Needed 50 times a year, this is the upper plate of a small robot's claw: it presses the claw servo down by its ears and holds the claw's two upright side pieces. Datum is the wrist axis at the claw's middle, x forward and y left; the servo's shaft points down at (15.8, 9), its 22.2 × 11.8 mm case lies across the claw and stands up through this plate from y = −7.3 to 14.9, its ears reach from −12.2 to 19.8, and its flat lead leaves the left end above the plate. The side pieces are 3 mm thick at y = ±10.6, each passing up with a neck that ends at x = 5 and a peg from 7.4 to 9.6, with a ledge between them that bears this plate level with the tops of the ears, and M2.5 screws at (6.6, 0) and (25, 0) pull this plate toward another below with about 20 N each, against a servo that stalls at 0.18 N·m.

The plate should touch the servo only at its ears, so it is a plain 3 mm plate with a window for the case, 22.8 × 12.4 mm, 0.3 mm clear all round. At stall the case can turn no further than that play. The plate is 40 mm wide, just enough to reach the end of the left ear at 19.8 mm.

A notch 5.4 mm wide in the window's left end reaches 2.2 mm past the case and lets the lead through as the servo is put in.

Slots 3.3 mm wide, open to the rear, take the necks of the side pieces; short slots ahead of them, the left one running into the window, take their pegs and stop the plate from sliding. Between the necks runs a tail to x = −6.5, with a 5.4 × 10 mm opening.

The screws pass through 2.7 mm holes just before and behind the window.

It is printed flat in PLA and solid, as it bends between the screws, the ears and the side pieces' ledges.

The part in CadQuery (millimetres):

```python
"""Claw collar. x and y are the brief's; z runs up from the plate's underside, 5.4 mm above the wrist axis."""

import cadquery as cq

T = 3  # thickness of this plate and of the side pieces
FIT = 0.15  # each side of a tab
SLOT = T + 2 * FIT  # slot for a tab
EDGE = 0.3  # chamfer on the mouths of holes and slots
FREE_D = 2.7  # an M2.5 screw turns in it
SERVO_L, SERVO_W = 22.2, 11.8
SERVO_MID = (SERVO_W - SERVO_L) / 2  # middle of the case
WINDOW = (SERVO_L + 0.6, SERVO_W + 0.6)  # servo bay
CLAMP_PITCH = 18.4  # a collar's two screws
LEAD_NOTCH = (2.2, 5.4)
WEB_W = 18.2
MODULE = 2
TEETH = 9
JAW_X, JAW_Y = 15.8, MODULE * TEETH / 2
CLAW_FRONT, CLAW_REAR, CLAW_W, CLAW_R, CLAW_WING_R = 28.4, 2.7, 40, 9.5, 12
COLLAR_TAIL = -6.5
COLLAR_EYE = (5.4, 10)
CLAW_SCREWS = [(JAW_X + s * CLAMP_PITCH / 2, 0) for s in (1, -1)]
WRIST_NECK = 5
WRIST_FRONT = 9.6
WRIST_PEG = 2.2


# The plate's outline: two slots take the necks of the side pieces, and a tail lies between them.
tail = (
    cq.Workplane("XY")
    .moveTo((JAW_X + COLLAR_TAIL) / 2, 0)
    .rect(JAW_X - COLLAR_TAIL, WEB_W - 2 * FIT)
    .extrude(T)
    .edges("|Z and <X")
    .fillet(2.5)
)
eye = cq.Workplane("XY").box(*COLLAR_EYE, T, centered=(True, True, False)).edges("|Z").fillet(1)

collar = (
    cq.Workplane("XY")
    .moveTo((CLAW_FRONT + CLAW_REAR) / 2, 0)
    .rect(CLAW_FRONT - CLAW_REAR, CLAW_W)
    .extrude(T)
    .edges("|Z and >X")
    .fillet(CLAW_R)
    .edges("|Z and <X")
    .fillet(CLAW_WING_R)
    .union(tail)
    .pushPoints([(0, s * (WEB_W + T) / 2) for s in (1, -1)])
    .rect(2 * (WRIST_NECK + FIT), SLOT)
    .cutBlind(T)
    .moveTo(JAW_X, JAW_Y + SERVO_MID)
    .rect(WINDOW[1], WINDOW[0])
    .cutBlind(T)
    .moveTo(JAW_X, JAW_Y + SERVO_W / 2)
    .rect(LEAD_NOTCH[1], 2 * LEAD_NOTCH[0])
    .cutBlind(T)
    .pushPoints([(WRIST_FRONT - WRIST_PEG / 2 + 0.1, s * (WEB_W + T) / 2) for s in (1, -1)])
    .rect(WRIST_PEG + 0.4, SLOT)
    .cutBlind(T)
    .cut(eye)
    .pushPoints(CLAW_SCREWS)
    .circle(FREE_D / 2)
    .cutBlind(T)
)

mouths = [edge for face in collar.faces("|Z").vals() for wire in face.innerWires() for edge in wire.Edges()]
result = collar.newObject(mouths).chamfer(EDGE)
```
